A vacuum pump's inlet must be reduced to a test dome with a 54 mm mouth and four M5 screws on a 70 mm square, which need 8 mm of thread. This plate does that and seals under high vacuum on both faces. Take heights from the top of the pump's flange, which is 130 mm across and 12 thick. On it lie a seal and centring ring 3.9 thick; the ring's lip, 99 inside and 101.7 outside, stands 2.05 higher. Four claws pull the plate down with M10 bolts on a 104 mm square, at up to 10 kN each. Their heels, 20 wide and 4.5 thick, point up to 7.1 below the flange's top, centred 83.8 from the axis, and must be kept from turning. The yearly need is 300.

I mill the plate from 6061 aluminium, bare and fine-machined for vacuum, 160 mm square and 34 thick. A nest 131 wide and 15 deep takes in most of the flange, which keeps the fixture low. Its floor is the sealing land. An annular recess from 84 to 102 mm, 4.5 deep, receives the centring ring's lip and so centres the plate.

The dome's M5 holes lie right above that recess, where 14.5 mm of plate remains. Drilled 10.4 deep for 8 mm of thread, they stop 4.1 mm short of the vacuum. That sets the thickness.

Four slots, 5 wide and 4 deep, hold the claws' heels so that they can't turn with their bolts. The 54 mm bore has a 0.5 chamfer at the top. The face round it is flat and has no groove, so the dome must bring its own O-ring, lying between the bore and the M5 holes. The rear corners are clipped, and the front edge has two M8 threads.

The part in build123d (millimetres):

```python
"""Upper plate, the way up it is fitted; z = 0 is its underside, 11.1 below the top of the pump's flange."""

from math import cos, radians, sin
from build123d import *

def steps(z, *lands):
    """Lathe profile [(diameter, z), ...] from z upward; each land is (diameter, z at which it ends)."""
    starts = [z] + [end for _, end in lands]
    return [p for start, (d, end) in zip(starts, lands) for p in ((d, start), (d, end))]


CLEAR = {3: 3.4, 4: 4.5, 8: 9, 10: 11}  # clearance holes
PITCH = {3: 0.5, 4: 0.7, 5: 0.8, 6: 1, 8: 1.25, 10: 1.5}
ISO_RECESS = 102
ISO_DEEP = 4.5
PLATE, CLIP = 160, 28
PLATE_OUTLINE = [(-PLATE / 2, -PLATE / 2), (PLATE / 2, -PLATE / 2), (PLATE / 2, PLATE / 2 - CLIP),
                 (PLATE / 2 - CLIP, PLATE / 2), (CLIP - PLATE / 2, PLATE / 2), (-PLATE / 2, PLATE / 2 - CLIP)]
UPPER_T, PORT_D, PORT_CHAMFER = 34, 54, 0.5
NEST_D, NEST_DEEP, LIP_GROOVE_IN = 131, 15, 84  # the flange lies in the plate's underside
BOLT_SQUARE, DOME_SQUARE, EDGE_SPAN = 104, 70, 108
DOME_TAP, EDGE_TAP = (5, 8), (8, 14)  # thread and depth
CLAW_R = BOLT_SQUARE / 2 / cos(radians(45))
CLAW_W = 20
CLAW_OUT = 12.5
CLAW_HEEL = 4.5
HEEL_SLOT, HEEL_DEEP = 5, 4  # slots under the plate keep the claws from turning with their bolts
HEEL_R = CLAW_R + CLAW_OUT - CLAW_HEEL / 2
DOWN = (Align.CENTER, Align.CENTER, Align.MAX)


def section(outside, inside=None):
    """Half section between two lathe profiles."""
    inside = inside or [(0, outside[0][1]), (0, outside[-1][1])]
    with BuildSketch(Plane.XZ) as half:
        Polygon(*[(d / 2, z) for d, z in outside + inside[::-1]], align=None)
    return half.sketch


def side(angle, r, z):
    """Plane that looks outward at this direction, radius and height; its y is up."""
    c, s = cos(radians(angle)), sin(radians(angle))
    return Plane((r * c, r * s, z), x_dir=(-s, c, 0), z_dir=(c, s, 0))


def under(z):
    """Plane that looks down at this height."""
    return Plane((0, 0, z), x_dir=(1, 0, 0), z_dir=(0, 0, -1))


def square(span):
    return [(x * span / 2, y * span / 2) for x, y in ((1, 1), (-1, 1), (-1, -1), (1, -1))]


def drilled(thread, depth):
    """Depth of the hole for a blind thread."""
    return depth + 3 * PITCH[thread]


def tapped(plane, points, thread, depth):
    with Locations(plane), Locations(*points):
        Cylinder(thread / 2, drilled(thread, depth), align=DOWN, mode=Mode.SUBTRACT)


def bore(plane, d, depth, points=((0, 0),)):
    with Locations(plane), Locations(*points):
        Cylinder(d / 2, depth, align=DOWN, mode=Mode.SUBTRACT)


def groove(d0, d1, z, width):
    """Square groove between two diameters, centred on z."""
    revolve(section(steps(z - width / 2, (d1, z + width / 2)), steps(z - width / 2, (d0, z + width / 2))), Axis.Z, mode=Mode.SUBTRACT)


EDGE_HOLES = [(-EDGE_SPAN / 2, 0), (EDGE_SPAN / 2, 0)]

with BuildPart() as plate:
    with BuildSketch():
        Polygon(*PLATE_OUTLINE, align=None)
        Circle(PORT_D / 2, mode=Mode.SUBTRACT)
    extrude(amount=UPPER_T)
    chamfer(plate.edges().filter_by(GeomType.CIRCLE).sort_by(Axis.Z)[-1], PORT_CHAMFER)
    bore(under(0), NEST_D, NEST_DEEP)
    groove(LIP_GROOVE_IN, ISO_RECESS, NEST_DEEP + ISO_DEEP / 2, ISO_DEEP)  # takes the ISO100 centring ring
    bore(under(0), CLEAR[10], UPPER_T, square(BOLT_SQUARE))
    with BuildSketch():
        with PolarLocations(HEEL_R, 4, 45):
            SlotCenterToCenter(CLAW_W, HEEL_SLOT, rotation=90)
    extrude(amount=HEEL_DEEP, mode=Mode.SUBTRACT)
    tapped(Plane.XY.offset(UPPER_T), square(DOME_SQUARE), *DOME_TAP)
    tapped(side(270, PLATE / 2, UPPER_T / 2), EDGE_HOLES, *EDGE_TAP)

result = plate.part
```
